This housing carries a blot transfer unit and catches its buffer drips; 1,500 a year. Datum: bench z 0, centreline x 0, rear +y.

A tray, 256×277 mm about y 23, stands at z 29; hands lift it by its sides. Its 25 mm bells drop over (±79, 61.1), the left one onto an 8 mm socket seated at z 44. The lid's 256×288 mm electrode follows it in.

Two hinge brackets, 12 mm wide, bolt with M4 at (±78, 206, 65.5) and reach z 41.5; their 30 mm pins sit at x ±103, z 54. Either can be pulled rearward by 290 N. Between their legs swing the lid's lugs, which stop the open lid against the housing's rear wall at about z 40.

Below: plate at z 18, 2.9 mm screws at (±158, −190), (±120, −40), (±120, 86), (±103, 205); circuit board at z 47.6, screws at (−21.25±50, −141).

Left wall, z 34: flatted 9.5 mm breaker, y 136; 11×9.8 mm bushing, y 116. Gland: 6 mm, (−30, 206, 52). Front: 171×76 mm label.

Drips must never reach the wiring, so the tray stands in a closed well, moulded in one with the outer shell. The socket sits on a 22 mm chimney, 15 mm above the well's floor; a second chimney enters the other bell, and together they locate the tray. Scoops 50 mm wide and 12 mm deep let fingers under its sides.

The shape is deep and full of detail, and 1,500 a year pays for an injection mould. PC-ABS V0 gives a tough, flame-retardant shell. Walls are about 3 mm throughout, with 4° of draft in the well. The mould parts along the lower edge, and one slide forms the breaker and bushing holes, which face sideways.

Behind each bracket leg stands a buttress, joined to the pocket's floor and side wall, to take the rearward pull. The screw bosses are 6.5 mm across with cored 2.4 mm holes, so the 2.9 mm screws form their own threads. The label lies in a recess.

The model, in build123d:

```python
"""Base."""

from functools import cache
from math import acos, cos, degrees, radians, sin, tan
from build123d import *

WALL = 3
RIM_Z, ARCH_Z, HULL_TOP = 4, 16.5, 80
FRONT_Y, CORNER_Y, REAR_Y = -223, -205, 224.5
WAIST_X, WAIST_Y, WAIST_R, BOW_R = 181, 22, 2850, 1010
SIDE_LEAN, FRONT_LEAN, REAR_LEAN = 20, 16, 9
FRONT_CORNER_R, REAR_CORNER_R, EDGE_R = 5, 12, 2.5
CROWN_R, CROWN_Y, CROWN_Z = 2100, 52, 76
NOSE_Y, NOSE_R = -115, 270
WELL_DRAFT, RIB_DRAFT = 4, 0.5
LEDGE_Z = 52
FLOOR_Z = 29
WELL_FRONT = -119
UPPER_WELL, LOWER_WELL = (138.5, 174, 189), (132, 164, 174)  # half width, y of the rear corners, y of the rear point
NOTCH_W = 76
SCOOP_W, SCOOP_DEPTH = 50, 12  # finger room in the ledge at both sides of the tray
POCKET_X, POCKET_Y, POCKET_Z = (87, 119), 194, 41
TAB_Z, HINGE_SCREW_X = 65.5, 78
PANEL = Plane((-168, 126, 34), x_dir=(0, -1, 0), z_dir=(-cos(radians(1)), 0, sin(radians(1))))
PANEL_W, PANEL_PITCH = 42, 20
BREAKER_HOLE, BUSHING_HOLE = (9.8, 9), (11, 9.8)  # diameter, and size over one flat or two
LABEL = Plane((0, -129, 62.3), x_dir=(1, 0, 0), z_dir=(0, -sin(radians(14)), cos(radians(14))))
LABEL_X = (-139, 32)
LABEL_DEPTH = 76
LABEL_BOW_R = 700
COVER_Z = 16
COVER_T = 2
BOSS_D, PILOT_D = 6.5, 2.4  # for 2.9 thread-forming screws
COVER_SCREWS = [(s * x, y) for x, y in ((158, -190), (120, -40), (120, 86), (103, 205)) for s in (-1, 1)]
CHIMNEY_D = 22
CHIMNEY_Z = 44
SOCKET_D = 8
GLAND_X, GLAND_D = -30, 6  # the cathode's wire enters the base on the hinge line
BOARD_X = -21.25
BOARD_Y = -141
BOARD_Z = 46
BOARD_T = 1.6
BOARD_PITCH = 100
HINGE_Y = 206
HINGE_Z = 54
LUG_X = 103
TRAY_Y = 23
ANODE_PITCH = 6.35
TERMINAL = (-79, 6 * ANODE_PITCH)
M4_CLEAR = 4.5
CLEVIS_W = 12
CLEVIS_LEGS = (90.5, 115.5)
CHIMNEYS = [TERMINAL, (-TERMINAL[0], TERMINAL[1])]


def slope(angle):
    return tan(radians(angle))


def box_outline(x0, x1, y0, y1, radius=0):
    with BuildSketch() as outline:
        with Locations(((x0 + x1) / 2, (y0 + y1) / 2)):
            Rectangle(abs(x1 - x0), abs(y1 - y0))
        if radius:
            fillet(outline.vertices(), radius)
    return outline.sketch


def gable_outline(front, sizes, rear_radius=0):
    """A rectangle whose rear edge rises to a shallow point."""
    half, corner, point = sizes
    with BuildSketch() as outline:
        Polygon((-half, front), (half, front), (half, corner), (0, point), (-half, corner), align=None)
        if rear_radius:
            fillet(outline.vertices().group_by(Axis.Y)[1], rear_radius)
            fillet(outline.vertices().group_by(Axis.Y)[0], 3)
    return outline.sketch


def drafted(outline, tip, root, draft=RIB_DRAFT, grow=0):
    """A prism that has this outline, grown by grow, at the height tip and widens toward root."""
    height = abs(root - tip)
    with BuildPart() as prism:
        with BuildSketch():
            add(outline)
            offset(amount=grow + height * slope(draft), kind=Kind.INTERSECTION)
        extrude(amount=height, taper=draft)
    return Pos(Z=root) * (prism.part if tip > root else prism.part.mirror(Plane.XY))


def peg(diameter, tip, root, draft=RIB_DRAFT):
    """A round boss or core pin that widens from tip to root."""
    height = abs(root - tip)
    return Solid.make_cone(diameter / 2, diameter / 2 + height * slope(draft), height, Plane((0, 0, tip), z_dir=(0, 0, root - tip)))


def pilot(mouth, end):
    """The cored hole for a thread-forming screw."""
    return peg(PILOT_D - 2 * abs(end - mouth) * slope(RIB_DRAFT), end, mouth)


def flatted(diameter, low, high):
    """A circle that is cut off at these two x."""
    with BuildSketch() as outline:
        Circle(diameter / 2)
        add(box_outline(low, high, -diameter, diameter), mode=Mode.INTERSECT)
    return outline.sketch


def base_plan(z, inset=0):
    """The leaning walls at the height z: a bowed front, waisted sides and a straight back."""
    rise = z - RIM_Z
    with BuildSketch() as plan:
        with Locations((0, FRONT_Y + BOW_R)):
            Circle(BOW_R - rise * slope(FRONT_LEAN) - inset)
        add(box_outline(-200, 200, -240, REAR_Y - rise * slope(REAR_LEAN) - inset), mode=Mode.INTERSECT)
        with Locations((0, WAIST_Y)), PolarLocations(WAIST_X + WAIST_R, 2):
            Circle(WAIST_R + rise * slope(SIDE_LEAN) + inset, mode=Mode.SUBTRACT)
        fillet(plan.vertices().filter_by(lambda v: v.Y > 0), REAR_CORNER_R - inset)
        fillet(plan.vertices().filter_by(lambda v: v.Y < 0), max(FRONT_CORNER_R - inset, 2))
    return plan.sketch


def label_outline():
    with BuildSketch() as outline:
        with Locations((0, LABEL_BOW_R - LABEL_DEPTH)):
            Circle(LABEL_BOW_R)
        add(box_outline(*LABEL_X, -2 * LABEL_DEPTH, 0), mode=Mode.INTERSECT)
        fillet(outline.vertices(), 8)
    return outline.sketch


def under_rim(drop=0):
    """All that lies under the base's lower edge, which arches along the sides."""
    with BuildPart() as under:
        with BuildSketch(Plane.YZ):
            with BuildLine():
                front, rear = (CORNER_Y + 2, RIM_Z - drop), (REAR_Y - 4, RIM_Z - drop)
                ThreePointArc(front, ((front[0] + rear[0]) / 2, ARCH_Z - drop), rear)
                Polyline(rear, (300, rear[1]), (300, -60), (-300, -60), (-300, front[1]), front)
            make_face()
        extrude(amount=260, both=True)
    return under.part


@cache
def base_body(inset=0):
    """The base as a solid lump, with every face set in by inset."""
    with BuildPart() as body:
        loft([Pos(Z=z) * base_plan(z, inset).face() for z in (0, HULL_TOP)], ruled=True)
        # Crowned top, which falls away more steeply over the nose
        axis = Axis((0, CROWN_Y, CROWN_Z - CROWN_R), (0, 1, 0))
        with BuildSketch(Plane.YZ) as profile:
            with BuildLine():
                centre, start = Vector(CROWN_Y, CROWN_Z - CROWN_R), degrees(acos((NOSE_Y - CROWN_Y) / CROWN_R))
                crown = CenterArc(centre, CROWN_R - inset, start, -12)
                nose = CenterArc(centre + Vector(CROWN_R - NOSE_R, 0).rotate(Axis.Z, start), NOSE_R - inset, start, 30)
                Polyline(crown @ 1, ((crown @ 1).X, -40), ((nose @ 1).X, -40), nose @ 1)
            make_face()
        revolve(profile.sketch.face().rotate(axis, -7), axis, 14, mode=Mode.INTERSECT)
        if not inset:
            top = body.edges().filter_by(lambda e: min(v.Z for v in e.vertices()) > 30)
            fillet(top - [top.sort_by_distance((0, NOSE_Y, CROWN_Z))[0]], EDGE_R)
        # Well with its ledge, the notch between the rear blocks, and the hinge pockets
        pit = lambda outline, floor, draft: drafted(outline, floor - inset, HULL_TOP, draft, inset * (1 - slope(draft)))
        add(pit(gable_outline(WELL_FRONT, UPPER_WELL, 18), LEDGE_Z, WELL_DRAFT), mode=Mode.SUBTRACT)
        if not inset:
            fillet(body.edges(Select.LAST).filter_by(lambda e: all(v.Z > LEDGE_Z + 1 for v in e.vertices())), 1.2)
        add(pit(box_outline(-NOTCH_W / 2, NOTCH_W / 2, UPPER_WELL[1], 240), LEDGE_Z, WELL_DRAFT), mode=Mode.SUBTRACT)
        for s in (-1, 1):
            reach = CLEVIS_W / 2 + 0.3
            add(pit(box_outline(s * (POCKET_X[0] + 0.6), s * (POCKET_X[1] - 0.6), POCKET_Y, 240, 1), POCKET_Z, 1), mode=Mode.SUBTRACT)
            add(pit(box_outline(s * (HINGE_SCREW_X - reach), s * LUG_X, HINGE_Y - reach, HINGE_Y + reach, CLEVIS_W / 2), TAB_Z, 1), mode=Mode.SUBTRACT)
        narrowing = (LEDGE_Z - FLOOR_Z + inset) * slope(WELL_DRAFT)
        add(drafted(gable_outline(WELL_FRONT, LOWER_WELL, 10), FLOOR_Z - inset, LEDGE_Z + 1, WELL_DRAFT, inset - narrowing), mode=Mode.SUBTRACT)
        if not inset:
            fillet(body.edges().filter_by_position(Axis.Z, FLOOR_Z - 0.1, FLOOR_Z + 0.1), 1.2)
        half = UPPER_WELL[0] - SCOOP_DEPTH * slope(WELL_DRAFT)
        scoops = box_outline(-half, half, TRAY_Y - SCOOP_W / 2, TRAY_Y + SCOOP_W / 2)
        add(drafted(scoops, LEDGE_Z - SCOOP_DEPTH - inset, LEDGE_Z + 1, WELL_DRAFT, inset * (1 - slope(WELL_DRAFT))), mode=Mode.SUBTRACT)
        # Two chimneys locate the tray
        with Locations((0, TRAY_Y)), Locations(CHIMNEYS):
            add(peg(CHIMNEY_D - 2 * inset, CHIMNEY_Z - inset, FLOOR_Z - inset - 1, 2))
        if not inset:
            fillet(body.edges().filter_by_position(Axis.Z, CHIMNEY_Z - 0.1, CHIMNEY_Z + 0.1).filter_by(GeomType.CIRCLE), 2)
        # Label recess and lead pocket
        add(LABEL * drafted(label_outline(), -inset, 12, 40, 0.5 + inset / 2), mode=Mode.SUBTRACT)
        if not inset:
            fillet(body.edges(Select.LAST).filter_by(lambda e: all(LABEL.to_local_coords(Vector(v)).Z > 0.1 for v in e.vertices())), 2.5)
        with BuildSketch(mode=Mode.PRIVATE) as panel:
            Trapezoid(PANEL_W + 1, 80, 89, rotation=180)
        add(PANEL * drafted(panel.sketch, -inset, 25, 2, inset), mode=Mode.SUBTRACT)
    return body.part


def base_bosses():
    """Place, end and depth of hole of each screw boss under the base."""
    board = [((BOARD_X + s * BOARD_PITCH / 2, BOARD_Y), BOARD_Z + BOARD_T, 8.5) for s in (-1, 1)]
    depth = lambda y: 25 if y < WELL_FRONT else (POCKET_Z if y > POCKET_Y else FLOOR_Z) - WALL - COVER_Z - COVER_T + 0.5
    return board + [((x, y), COVER_Z + COVER_T, depth(y)) for x, y in COVER_SCREWS]


def panel_pins(depth, out=1):
    """The holes for breaker and bushing, from out before the pocket's wall to depth behind its face."""
    d, flat = BREAKER_HOLE
    holes = flatted(d, -d, flat - d / 2), flatted(BUSHING_HOLE[0], -BUSHING_HOLE[1] / 2, BUSHING_HOLE[1] / 2)
    return [Solid.extrude(Plane(PANEL.origin + (-out, y, 0), x_dir=PANEL.x_dir, z_dir=(-1, 0, 0)) * hole.face(), (depth + out, 0, 0))
            for hole, y in zip(holes, (PANEL_PITCH / 2, -PANEL_PITCH / 2))]


with BuildPart() as base:
    add(base_body())
    add(base_body(WALL), mode=Mode.SUBTRACT)
    add(under_rim(), mode=Mode.SUBTRACT)
    for place, end, depth in base_bosses():
        boss = Pos(*place) * peg(BOSS_D, end, end + depth + (8 if place[1] < WELL_FRONT else 1))
        add(boss & base_body(WALL / 2))
        add(Pos(*place) * pilot(end, end + depth), mode=Mode.SUBTRACT)
    # Buttresses behind the legs of the clevises
    for x in (s * leg for leg in CLEVIS_LEGS for s in (-1, 1)):
        y = HINGE_Y + CLEVIS_W / 2 + 0.2
        add(drafted(box_outline(x - 4.5, x + 4.5, y, y + 2.5), HINGE_Z + 2, POCKET_Z - 1))
    with Locations((-HINGE_SCREW_X, HINGE_Y, TAB_Z), (HINGE_SCREW_X, HINGE_Y, TAB_Z)):
        Hole(M4_CLEAR / 2, WALL)
    with Locations((TERMINAL[0], TRAY_Y + TERMINAL[1], CHIMNEY_Z)):
        Hole(SOCKET_D / 2 + 0.1, WALL)
    with Locations((GLAND_X, HINGE_Y, LEDGE_Z)):
        Hole(GLAND_D / 2 + 0.1, WALL)
    add(panel_pins(WALL + 1), mode=Mode.SUBTRACT)

result = base.part
```
